Please design the cover for the drag adjusting knob of a sea reel. It keeps spray out of the shaft thread at the knob's centre. Owners open it now and then to grease that thread, on the boat, with whatever is in their pocket.

The knob has a recess 3.5 mm deep, with an M24 × 0.5 thread in its wall. In the middle of the recess floor is the 5 mm shaft hole; the shaft's end stays below the floor. The outside should lie about flush with the knob's face, since a thumb passes over it. There is no load beyond tightening. It is the most visible piece on that side, so it should look good after years of salt and sun.

A coin is the tool most people carry, so the cap is a threaded disc with a coin slot. It is turned from 6061-T6, slotted and anodised gold, which gives it colour and protection in one step.

The disc is 24 mm across and 2.8 mm thick, threaded M24 × 0.5. A 14 mm plug on its underside, 0.8 mm high, lands on the recess floor round the shaft hole. The cap therefore tightens on a flat face that covers the hole, and the thread stays clear of the corner. The top then stands 0.1 mm above the knob's face.

The slot is 2 mm wide and 1.4 mm deep, cut with a 63 mm disc. Its curved floor runs out at 18.6 mm length, so the thread and rim stay unbroken. At its deepest, 2.2 mm of metal remains.

The part in OpenSCAD (millimetres):

```openscad
// Knob cap.

$fn = 96;

CAP_D = 24;
CAP_T = 2.8;
COIN_W = 2;
COIN_D = 63;
COIN_DEEP = 1.4;

// [diameter, z]
CAP = [
    [0, -0.8], [14, -0.8], [14, 0], [CAP_D - 0.8, 0], [CAP_D, 0.4],
    [CAP_D, CAP_T - 0.3], [CAP_D - 0.6, CAP_T], [0, CAP_T]
];

module cap() {
    rotate_extrude()
        polygon([for (p = CAP) [p[0] / 2, p[1]]]);
}

module coin() {
    translate([0, 0, CAP_T - COIN_DEEP + COIN_D / 2])
        rotate([90, 0, 0])
            cylinder(d = COIN_D, h = COIN_W, center = true, $fn = 360);
}

difference() {
    cap();
    coin();
}
```
